On top of a robot's forearm, one carrier holds the units that supply its gripper, and it shakes with every move in a dusty plant; 150 are needed a year. It sits on a machined pad, 340 by 140 mm, with four M8 threads at 300 by 100 mm, 6 mm above the 200 mm wide arm. From the pad's centre, x toward the wrist and y to the left, it takes a valve terminal (3.2 kg, four M6 at 210 by 60, centred on −120, 115), a junction box (1.4 kg, M6 at 170 by 80, on −290, −100), a pressure regulator (0.8 kg, M6 at 90 by 40, on 40, −110) and a hose mast with two M8 at 125 and 175, 145. The feet reach up to 15 mm beyond their screws in x and 25 mm in y, and the mast's may overhang to the left.

The units spread far beyond the pad, so the carrier has to be stiff on its own and needs threads that can be used from above: over the arm there are only 6 mm below it, too little to get a nut in and hold it.

A flat plate of 8 mm mild steel does both. M6 gets eight turns of thread in it and M8 six, and no nuts or welded bosses are needed. Laser cutting suits it, with the holes drilled and tapped in a jig.

The outline, 600 by 345 mm, follows the units: it reaches 400 mm back to carry the whole foot of the junction box, and 200 mm forward for the mast. Four 9 mm holes take the screws to the pad. The corners are rounded to 12 mm, and paint keeps off rust.

CAD program (build123d, mm):

```python
"""Valve plate."""

from collections import namedtuple
from build123d import *

Drill = namedtuple("Drill", "places d depth")
Ream = namedtuple("Ream", "places d depth")
Tap = namedtuple("Tap", "places d depth fine", defaults=(0,))  # fine: the pitch, if it is not coarse
Sink = namedtuple("Sink", "places d depth")  # counterbore
Seat = namedtuple("Seat", "floor d height cored mouth spigot register", defaults=(0, 0, 0, False))
Trench = namedtuple("Trench", "places d length depth")  # a milled groove d wide, from an edge along x
Pocket = namedtuple("Pocket", "places d length depth")  # milled, d wide and along x, round the middle of its mouth
Undercut = namedtuple("Undercut", "places d length depth")  # the wide part of a T-slot, likewise
PITCH = {3: 0.5, 4: 0.7, 5: 0.8, 6: 1, 8: 1.25, 10: 1.5, 12: 1.75, 16: 2, 20: 2.5}


def up(z, x=0, y=0):
    return Location((x, y, z))


def spots(at, points):
    return [at * Pos(*p) for p in points]


def grid(at, dx, dy):
    return spots(at, [(x * dx / 2, y * dy / 2) for x in (-1, 1) for y in (-1, 1)])


def box_corners(x0, x1, y0, y1, r):
    return [(x0, y0, r), (x1, y0, r), (x1, y1, r), (x0, y1, r)]


LEAD_IN = 0.8
TRENCH_R = 8  # in the closed end of a milled groove
VALVE_PAD_PITCH = (300, 100)
VALVE_PLATE, VALVE_PLATE_T = box_corners(-400, 200, -170, 175, 12), 8  # along the forearm, to the left
VALVES_AT = up(VALVE_PLATE_T, -120, 115)
VALVES_PITCH = (210, 60)
JUNCTION_AT = up(VALVE_PLATE_T, -290, -100)
JUNCTION_PITCH = (170, 80)
REGULATOR_AT = up(VALVE_PLATE_T, 40, -110)
REGULATOR_PITCH = (90, 40)
MAST_AT, MAST_SCREWS = up(VALVE_PLATE_T, 150, 145), [(-25, 0), (25, 0)]
VALVE_PLATE_CUTS = [Tap(grid(VALVES_AT, *VALVES_PITCH) + grid(JUNCTION_AT, *JUNCTION_PITCH) + grid(REGULATOR_AT, *REGULATOR_PITCH), 6, VALVE_PLATE_T + 3), Tap(spots(MAST_AT, MAST_SCREWS), 8, VALVE_PLATE_T + 3)]


def rounded(corners):
    """A face through corners (x, y, radius)."""
    with BuildSketch() as sketch:
        Polygon(*[c[:2] for c in corners], align=None)
        for x, y, r in corners:
            if r:
                fillet(sketch.vertices().sort_by_distance((x, y, 0))[0], r)
    face = sketch.face()
    return face if face.normal_at().Z > 0 else -face


def prism(face, z0, z1, at=Location()):
    return Solid.extrude(face, (0, 0, z1 - z0)).moved(at * up(z0))


def lathed(points):
    return Solid.revolve(Face(Wire.make_polygon([(r, 0, z) for r, z in points])), 360, Axis.Z)


def pilot(hole):
    """Diameter and depth of the drill that starts a hole."""
    if isinstance(hole, Tap):
        pitch = hole.fine or PITCH[hole.d]
        return round(hole.d - pitch, 2), hole.depth + 2 * pitch
    return (hole.d - (0.25 if hole.d > 13 else 0.15), hole.depth + 1) if isinstance(hole, Ream) else (hole.d, hole.depth)


def cutters(features):
    """What machining takes away for a list of seats, grooves and holes."""
    tools = []
    for f in features:
        r = f.d / 2
        if isinstance(f, Seat):
            wall = [(r, f.mouth - LEAD_IN), (r + LEAD_IN + 0.2, f.mouth + 0.2)] if f.mouth else [(r, f.height)]
            tools.append(lathed([(f.spigot / 2, 0), (r, 0), *wall, (f.spigot / 2, wall[-1][1])]).moved(f.floor))
            continue
        if isinstance(f, Trench):
            tools += [prism(rounded(box_corners(-2 * TRENCH_R, f.length, -r, r, TRENCH_R)), -f.depth, 1, p) for p in f.places]
            continue
        if isinstance(f, (Pocket, Undercut)):
            tools += [prism(oblong(f.length, f.d, TRENCH_R), -f.depth, int(isinstance(f, Pocket)), p) for p in f.places]
            continue
        d, depth = pilot(f)
        step = [(d / 2, -f.depth), (d / 2, -depth)] if d < f.d else []
        point = 0 if isinstance(f, Sink) else 0.3 * d
        tool = lathed([(0, 1), (r, 1), (r, -f.depth), *step, (0, -depth - point)])
        tools += [tool.moved(p) for p in f.places]
    return tools


def oblong(w, h, r, at=(0, 0)):
    return rounded(box_corners(at[0] - w / 2, at[0] + w / 2, at[1] - h / 2, at[1] + h / 2, r))


face = rounded(VALVE_PLATE)
thickness = VALVE_PLATE_T
windows = ()
cuts = [Drill(grid(up(VALVE_PLATE_T), *VALVE_PAD_PITCH), 9, VALVE_PLATE_T), *VALVE_PLATE_CUTS]

with BuildPart() as piece:
    with BuildSketch():
        add(face)
        for window in windows:
            add(window, mode=Mode.SUBTRACT)
    extrude(amount=thickness)
    if cuts:
        add(cutters(cuts), mode=Mode.SUBTRACT)

result = piece.part
```
